On each flank of a training cabinet a plastic clip for instruments stands clear of the wall. Design the piece between wall and clip.
- Datum: the flank's outer face, on the screw's axis. A 4 mm plate lies on the flank; the clip's flat end, 30 mm across, seats 28 mm out.
- The clip reaches another 38 mm and has an M5 thread. One M5 screw comes from inside the cabinet and holds everything.
- A hand may knock the clip's end sideways with 50 N.
- The plate's nearest edge is 26 mm from the axis.
- The piece is black, visible and often touched.
- 300 a year, two per cabinet.

The stack leaves 24 mm between plate and clip, so that is the length. What remains to choose is how wide the post stands.

A 50 N knock acts 66 mm from the flank and tips the stack with 3.3 N m. A post of 48 mm diameter bears 24 mm from the axis, so the screw needs about 3,300 / 24 = 138 N to hold it down. At the clip's own 30 mm it would need 220 N. The plate's edge allows little more than 48 mm.

Turning from black acetal bar suits a plain round of this size. The colour goes right through, so scratches do not show and no finish is needed. A 5.5 mm hole passes the M5 screw, and a 1.5 mm chamfer takes the sharp edge off the outer end.

The model, in build123d:

```python
"""Holder post. Z points away from the flank; z = 0 is the seat on the plate, 4 mm outside the flank's face."""

from build123d import *

CLEAR = {2: 2.4, 2.5: 2.9, 3: 3.4, 4: 4.5, 5: 5.5, 6: 6.6, 8: 9}  # ISO 273, medium
HOLDER_T = 28
PLAQUE_T = 4
POST_D = 48
POST_EDGE = 1.5


def turned(points):
    """Revolves the half section (radius, z) about Z."""
    with BuildSketch(Plane.XZ) as section:
        Polygon(*points, align=None)
    revolve(section.sketch, Axis.Z)


def chamfered(d, length, edge):
    """Outline of a plain round from z = 0, with a chamfer at its top."""
    return [(d / 2, 0), (d / 2, length - edge), (d / 2 - edge, length)]


with BuildPart() as post:
    turned([(0, 0), *chamfered(POST_D, HOLDER_T - PLAQUE_T, POST_EDGE), (0, HOLDER_T - PLAQUE_T)])
    Hole(CLEAR[5] / 2)

result = post.part
```
